Each gearbox needs two of these covers, 6,000 a year in all, one at each end of its cross shaft. They carry the shaft's bearings and close the oil room outdoors. The same part must serve at the open end and at the closed end.

Distances run outward from the flange's seating face:

- Housing bore 78 mm H7; an O-ring of 73 x 2.5 mm seals it.
- Four M8 flange screws on a 94 mm circle, at 45 degrees, with 18 mm heads and 8.5 mm of grip.
- Bearing cup 50.29 mm outside, 10.67 mm wide, its back at 8.72 mm.
- A shaft seal or a bore plug, each 38.1 mm across and 4.76 mm wide, fitted from outside, flush at 17.5 mm.
- The machine's mounting planes lie 52.4 mm either side of the shaft axis.
- Load at the bearing: about 4.1 kN radial and up to 2 kN outward.

One bore that accepts either a seal or a plug lets a single casting close both ends. Cast iron gives a stiff bearing seat, and sand casting forms flange, boss and hollow together.

The cup seat is 50.24 mm, 0.05 mm tight. It lies within the pilot and the 9.5 mm flange, where the iron is thickest. A solid shoulder behind the cup takes the outward thrust.

The pilot is 77.98 mm across and 14 mm long. Its 74 mm groove leaves 2 mm for the 2.5 mm cord, a squeeze of about 20%. A lip with a 36 mm hole stops the seal at its depth.

The 112 mm flange has flats at 49.2 mm from the axis, so it stays 3.2 mm inside the mounting planes. Spot faces give the screw heads a level seat. The boss has 3 degrees of draft and the flange 2, so that the pattern leaves the sand cleanly.

The model, in CadQuery:

```python
"""Bearing cap."""

import cadquery as cq
import math

INCH = 25.4
LEAD = 0.5
CUP_PRESS = 0.05
HEIGHT = 104.8
PAD_H = 3.2
ROOF = HEIGHT / 2 - PAD_H
SEAT = 63
BORE_D = 78
SMALL_OUTSIDE, SMALL_WIDTH, SMALL_CUP = 50.29, 14.22, 10.67
SHIM_T = 0.2
THIN_SHIM_T = 0.15
FLANGE_D, FLANGE_T, FLANGE_R, FLAT_R, FLANGE_DRAFT = 112, 9.5, 1.2, 4, 2
BOSS_D, BOSS_H, BOSS_R, BOSS_DRAFT = 62, 17.5, 3, 3
FLANGE_AT = SEAT + SHIM_T + 2 * THIN_SHIM_T
SCREW_CIRCLE, SCREW_HOLE, SPOT_D, GRIP = 94, 9, 19, 8.5
PILOT_D = BORE_D - 0.02
PILOT_L = 14
PILOT_LEAD = 1
GROOVE_D = 74
GROOVE_W = 3.4
GROOVE_AT = 3.2
BELL_D = 64
ABUTMENT_D = 44.5
ROOM_TOP = 11.5
SEAL_D = 1.5 * INCH
SEAL_W, SEAL_STOP_D = 3 / 16 * INCH, 36
HUB_END = 58
SCREW_AT = SCREW_CIRCLE / 2 * math.cos(math.radians(45))
SCREWS = [(x * SCREW_AT, y * SCREW_AT) for x, y in ((1, 1), (-1, 1), (-1, -1), (1, -1))]


def half_section(*corners):
    """A sketch to revolve about z, from corners (r, z)."""
    return cq.Workplane("XZ").polyline(corners).close()


def flange_outline():
    """Round, with two flats that lie flush with the housing."""
    return (
        cq.Sketch()
        .circle(FLANGE_D / 2)
        .rect(2 * FLANGE_D, 2 * ROOF, mode="i")
        .clean()
        .vertices(">Y or <Y")
        .fillet(FLAT_R)
    )


def cap_outside():
    """Flange and boss as cast; z = 0 is the flange's seating face, and z points outward."""
    foot = BOSS_D / 2 + 2 * BOSS_R
    top = BOSS_D / 2 - (BOSS_H - FLANGE_T) * math.tan(math.radians(BOSS_DRAFT))
    flange = (
        cq.Workplane("XY")
        .placeSketch(flange_outline())
        .extrude(FLANGE_T, taper=FLANGE_DRAFT)
        .faces(">Z")
        .edges()
        .fillet(FLANGE_R)
    )
    boss = (
        half_section((0, 0), (foot, 0), (foot, FLANGE_T), (BOSS_D / 2, FLANGE_T), (top, BOSS_H), (0, BOSS_H))
        .revolve()
        .edges("%CIRCLE")
        .filter(lambda e: e.radius() < foot - BOSS_R)
        .fillet(BOSS_R)
    )
    return flange.union(boss)


def ring_groove(inner_d, outer_d, start, width):
    return half_section((inner_d / 2, start), (outer_d / 2, start), (outer_d / 2, start + width), (inner_d / 2, start + width))


def pilot(length):
    """Corners (r, z) from a cap's inner end to its flange"""
    return [(PILOT_D / 2 - PILOT_LEAD, -length), (PILOT_D / 2, PILOT_LEAD - length), (PILOT_D / 2, 0)]


def cup_seat(d, shoulder, room_d):
    """Corners (r, z) from a cup's shoulder, through the room behind it, to the lip that stops the seal"""
    return [(d / 2, shoulder), (room_d / 2, shoulder), (room_d / 2, ROOM_TOP), (SEAL_STOP_D / 2, ROOM_TOP)]


def bearing_cap_bore():
    seat, shoulder = SMALL_OUTSIDE - CUP_PRESS, HUB_END + SMALL_WIDTH - FLANGE_AT
    return [(BELL_D / 2, -PILOT_L), (seat / 2, shoulder - SMALL_CUP - LEAD), *cup_seat(seat, shoulder, ABUTMENT_D)]


def seal_bore():
    return [(SEAL_STOP_D / 2, BOSS_H - SEAL_W), (SEAL_D / 2, BOSS_H - SEAL_W), (SEAL_D / 2, BOSS_H - LEAD), (SEAL_D / 2 + LEAD, BOSS_H)]


result = (
    cap_outside()
    .union(half_section((0, -PILOT_L), *pilot(PILOT_L), (0, 0)).revolve())
    .cut(half_section((0, -PILOT_L), *bearing_cap_bore(), *seal_bore(), (0, BOSS_H)).revolve())
    .cut(ring_groove(GROOVE_D, BORE_D, -GROOVE_AT - GROOVE_W, GROOVE_W).revolve())
    .copyWorkplane(cq.Workplane("XY", origin=(0, 0, FLANGE_T)))
    .pushPoints(SCREWS)
    .cboreHole(SCREW_HOLE, SPOT_D, FLANGE_T - GRIP, FLANGE_T)
)
```
